A motor's brake and encoder receptacles need male pins that their cable plugs slide onto. The pins stand 1.6 mm apart, in rows 1.6 mm apart, in a plastic floor 1.5 mm thick that is moulded round them; the walls round them rise 7 mm from the floor's underside. The plug's sockets take a pin of 0.6 x 0.4 mm, up to 5.5 mm above that underside. Below the floor a thin lead is soldered to each pin but one, a spare in the encoder's receptacle, with 1 mm of length for it. The most that one carries is 0.32 A at 24 V, and plugging must neither push it out nor pull it loose. Eight go into each motor, 160,000 a year.

The pin is flat in section, so it can be blanked from 0.4 mm strip with no bend at all. Phosphor bronze is springy enough not to stay bent when a plug goes on askew; gold on top keeps small signals sure.

It is 6.5 mm long and 0.6 wide: 1 mm below the floor for solder, and a top at 5.5 mm, 1.5 below the receptacle's rim, where fingers do not reach it, though a small screwdriver or tweezers still can. At 0.32 A the section of 0.24 mm2 carries 1.3 A/mm2, which hardly warms it.

A smooth pin would hold in the plastic by friction alone. A shoulder 0.9 mm wide and 0.75 high sits in the middle of the floor's thickness, with plastic above and below it, and so takes push and pull. Neighbouring shoulders stay 0.7 mm apart.

The two corners at the tip are rounded to 0.2 mm to find the socket.

The part in CadQuery (millimetres):

```python
"""Signal contact."""

import cadquery as cq

SIGNAL_FLOOR = 1.5
PIN_W = 0.6
PIN_T = 0.4
PIN_TOP = 5.5
PIN_TAIL = 1

# a shoulder that the moulding grips
shoulder = (
    cq.Workplane("XY")
    .center(0, SIGNAL_FLOOR / 2)
    .rect(PIN_W + 0.3, SIGNAL_FLOOR / 2)
    .extrude(PIN_T)
)

contact = (
    cq.Workplane("XY")
    .center(0, (PIN_TOP - PIN_TAIL) / 2)
    .rect(PIN_W, PIN_TAIL + PIN_TOP)
    .extrude(PIN_T)
    .union(shoulder)
    .edges("|Z and >Y")
    .fillet(0.2)
)

result = contact
```
